The upper end of a tube-handling unit's frame, a channel 58 mm wide, needs a part that closes it and carries the lift motor outside; 1,200 are needed a year for indoor use. Measured from the channel's end face, its middle plane (y) and its mounting plane (z), the 42 mm motor's axis is at y -6, z 28, with M3 threads on a 31 mm square and a 22 mm pilot, and its screw pushes or pulls with up to 200 N. M3 threads face outward at y -29, 6 and 13 mm from the end at z 39.5 and 9.5 mm at z 49.5, and at y 29, 15 mm from the end at z 14, 48, 65 and 89, the lower two in a tray that closes the channel's back; a snap-in socket for 2 mm sheet, with a nose 10 mm along y and 6 mm along z, belongs at y -39, z 9. To leave room for folds, the walls stop 2 mm short of the end face at y -29 from z 34.5 to 54.5, and at y 29 up to z 93.5.

The threads lie on two opposite sides of the channel, so a flat face with two folded tabs reaches them all. I use 2 mm 5052, laser cut, folded to a 2 mm inside radius and anodised. The sheet also suits the socket.

Seven M3 screws hold the tabs, five of them in the frame itself. At 200 N each of those five takes about 40 N across its axis, if they share it evenly. The pilot hole is 22.2 mm, so the pilot centres the motor while its four screws have clearance.

The socket lies outside the channel's width, so an ear 20 mm wide and 18 mm high carries it. The blank is notched 2 mm past both ends of each tab, which keeps the folds from tearing into the face. The nearest hole in the front tab starts only 2.3 mm from the bend and would be pulled oval, so that tab is drilled in a jig after folding.

The model, in OpenSCAD:

```openscad
// Motor plate.

$fn = 96;
eps = 0.01;

M3_CLEARANCE = 3.4;
SHEET = 2;
SHEET_R = 2;
NEMA17_HOLES = 31;
PILOT_HOLE = 22.2;
PLUG_NOSE = [6, 10];
FRAME_X = 101;
FRAME_Y = 29;
END_Z = 75;
END_STEP_Y = 13;
END_TOP_Z = 99;
END_R = 4;
FRONT_TAB_X = 84;
FRONT_TAB_Z = [35, 54];
REAR_TAB_X = 80;
REAR_TAB_Z = [7, 93];
EAR_Y = -49;
EAR_Z = 18;
LIFT_PLUG_AT = [-39, 9];   // y, z
LIFT_MOTOR_AT = [-6, 28];  // y, z

OUTSIDE = FRAME_Y + SHEET;
FRONT_TAB_HOLES = [[95, 39.5], [88, 39.5], [91.5, 49.5]];
WALL_SCREWS_X = 172;
WALL_SCREWS_Z = [77 - 12, 77 + 12];
TRAY_SCREWS_X = 172;
TRAY_SCREWS_Z = [31 - 17, 31 + 17];

flat = FRAME_Y - SHEET_R - 1;

function xy(p) = [p[0], p[1]];
function unit(v) = v / norm(v);

// Points of a right-angled corner p between its neighbours a and b.
function corner(a, p, b) =
    len(p) < 3 ? [p] :
    let (r = p[2], u = unit(xy(a) - xy(p)), v = unit(xy(b) - xy(p)), c = xy(p) + r * (u + v))
    [for (i = [0 : 24]) c - r * (v * cos(i * 90 / 24) + u * sin(i * 90 / 24))];

// A right-angled polygon. A third number at a corner is a radius.
module outline(corners) {
    n = len(corners);
    polygon([
        for (i = [0 : n - 1])
            each corner(corners[(i + n - 1) % n], corners[i], corners[(i + 1) % n])
    ]);
}

// Extrudes a y, z profile through the thickness of the plate.
module along_x(extra = 0) {
    translate([-SHEET - extra, 0, 0])
        rotate([90, 0, 90])
            linear_extrude(SHEET + 2 * extra)
                children();
}

// Mirrors to the front (-1) or leaves at the rear (1).
module facing(way) {
    mirror([0, way < 0 ? 1 : 0, 0]) children();
}

// Clearance around a folded tab.
module relief(way, z) {
    facing(way)
        translate([-SHEET - eps, flat, z[0] - SHEET])
            cube([SHEET + 2 * eps, FRAME_Y - flat + eps, z[1] - z[0] + 2 * SHEET]);
}

// A tab that is folded from the plate.
module tab(way, reach, z) {
    facing(way)
        translate([0, 0, z[0]])
            linear_extrude(z[1] - z[0])
                outline([
                    [-SHEET, flat - 1],
                    [-SHEET, OUTSIDE, SHEET_R + SHEET],
                    [FRAME_X - reach, OUTSIDE],
                    [FRAME_X - reach, FRAME_Y],
                    [0, FRAME_Y, SHEET_R],
                    [0, flat - 1]
                ]);
}

module tab_hole(way, x, z) {
    translate([x, way * (FRAME_Y + SHEET / 2), z])
        rotate([90, 0, 0])
            cylinder(d = M3_CLEARANCE, h = SHEET + 2 * eps, center = true);
}

module face() {
    outline([
        [FRAME_Y, 0],
        [FRAME_Y, END_TOP_Z],
        [END_STEP_Y, END_TOP_Z, 2],
        [END_STEP_Y, END_Z, 2],
        [-FRAME_Y, END_Z, END_R],
        [-FRAME_Y, EAR_Z, 2],
        [EAR_Y, EAR_Z, 2],
        [EAR_Y, 0, 2]
    ]);
}

difference() {
    union() {
        difference() {
            along_x() face();
            relief(-1, FRONT_TAB_Z);
            relief(1, REAR_TAB_Z);
        }
        tab(-1, FRONT_TAB_X, FRONT_TAB_Z);
        tab(1, REAR_TAB_X, REAR_TAB_Z);
    }

    for (p = FRONT_TAB_HOLES)
        tab_hole(-1, FRAME_X - p[0], p[1]);
    for (z = WALL_SCREWS_Z)
        tab_hole(1, FRAME_X - WALL_SCREWS_X / 2, z);
    for (z = TRAY_SCREWS_Z)
        tab_hole(1, FRAME_X - TRAY_SCREWS_X / 2, z);

    along_x(eps) {
        translate(LIFT_MOTOR_AT) {
            circle(d = PILOT_HOLE);  // NEMA 17 pilot
            for (i = [-1, 1], j = [-1, 1])
                translate([i, j] * NEMA17_HOLES / 2)
                    circle(d = M3_CLEARANCE);
        }
        translate(LIFT_PLUG_AT)
            square([PLUG_NOSE[1] + 0.3, PLUG_NOSE[0] + 0.3], center = true);
    }
}
```
